A roller conveyor stands on a steel deck. At the feed end it needs a piece that closes it off and holds up the near end of a short belt conveyor. Heights are from the deck, widths from the centre line.

- The conveyor's side plates have their inner faces at 380 on each side. Their feet, 5 thick, turn inward as far as 320.
- The first roller is 60 in diameter, with its axis 245 high and 50 in from the deck's end.
- Just inside one side plate, the rollers' drive chain runs round a wheel. It comes to 18.5 from the deck's end, between 62 and 225 high.
- Bags pass at 275.
- The belt arrives on two upright steel tabs, 5 thick and 50 high, centred 168 high, with outer faces at 370. Together they bring 1.5 kN, acting 45 outside the deck's end.
- 20 a year, in a dusty hall.

Only 20 mm lies between the deck's end and the first roller, and 18.5 between the deck's end and the drive chain. A flat plate of 10 leaves 10 free at the roller and 8.5 at the chain, so this is one laser-cut blank of S235 with no folds.

It fills the full 760 between the side plates and stops at 245, which is 30 below the bags. The lower corners are notched 15 high to pass over the side plates' feet. What remains is a foot 630 long, which is welded to the deck.

The belt's 1.5 kN acts 50 from the middle of the plate, so it bends the foot with 75 N m. Spread over 630 x 10 that would be about 7 MPa, but the tabs stand beyond the foot's ends and load these most. If only the last 100 at each end carried it, 200 x 10 would see about 23 MPa, a tenth of S235's yield. The tabs are welded straight to the outer face, so the plate needs no holes.

The model, in build123d:

```python
"""Bed end."""

from functools import cache
from build123d import *

ROLLER_Z = 245
BED_W = 760
COMB_T = 5
COMB_FOOT = 65
LEAD_IN = 0.8
SCREWS = {3: (0.5, 3.4, 5.5, 2.5), 4: (0.7, 4.5, 7, 3), 5: (0.8, 5.5, 8.5, 4), 6: (1, 6.6, 10, 5), 8: (1.25, 9, 13, 6), 10: (1.5, 11, 16, 8), 12: (1.75, 13.5, 18, 10), 14: (2, 15.5, 21, 12), 16: (2, 17.5, 24, 14), 20: (2.5, 22, 30, 17)}


def drum(plane, *profile):
    """The solid that (radius, height) points sweep about the plane's normal."""
    return plane * Solid.revolve(Face(Wire.make_polygon([(r, 0, z) for r, z in profile])), 360, Axis.Z)


def cut_profile(cut):
    r, deep = cut.d / 2, -cut.depth
    if cut.how == "faced":
        return [(0, 0), (r, 0), (r, cut.depth), (0, cut.depth)]
    if cut.how in ("seat", "reamed", "bored"):
        return [(0, 0), (r + LEAD_IN, 0), (r, -LEAD_IN), (r, deep), (0, deep)]
    if cut.how == "sunk":
        head, hole = 1.12 * cut.d, SCREWS[cut.d][1] / 2
        return [(0, 0), (head, 0), (hole, hole - head), (hole, deep), (0, deep)]
    if cut.how == "tapped":
        pitch = SCREWS[cut.d][0]
        return [(0, 0), (r, 0), (r, deep), (r - pitch / 2, deep), (r - pitch / 2, deep - 2 * pitch), (0, deep - 2 * pitch)]
    return [(0, 0), (r, 0), (r, deep), (0, deep)]


def machine(*cuts):
    """Takes the features out of the piece that is being built."""
    for cut in cuts:
        tool = drum(Plane.XY, *cut_profile(cut))
        add([cut.plane.location * Pos(*spot) * tool for spot in cut.spots], mode=Mode.SUBTRACT)


def plate(shape, thickness, *cuts):
    with BuildPart() as part:
        extrude(shape, amount=thickness)
        machine(*cuts)
    return part.part


@cache
def make_bed_end():
    """Closes the roller bed at the feed end, and carries the short belt. Drawn lying flat: Y is the height from the deck."""
    half, foot = BED_W / 2, BED_W / 2 + COMB_T - COMB_FOOT - 5
    with BuildSketch() as shape:
        Polygon((-foot, 0), (foot, 0), (foot + 10, 15), (half, 15), (half, ROLLER_Z), (-half, ROLLER_Z), (-half, 15), (-foot - 10, 15), align=None)
    return plate(shape.sketch, 10)


result = make_bed_end()
```
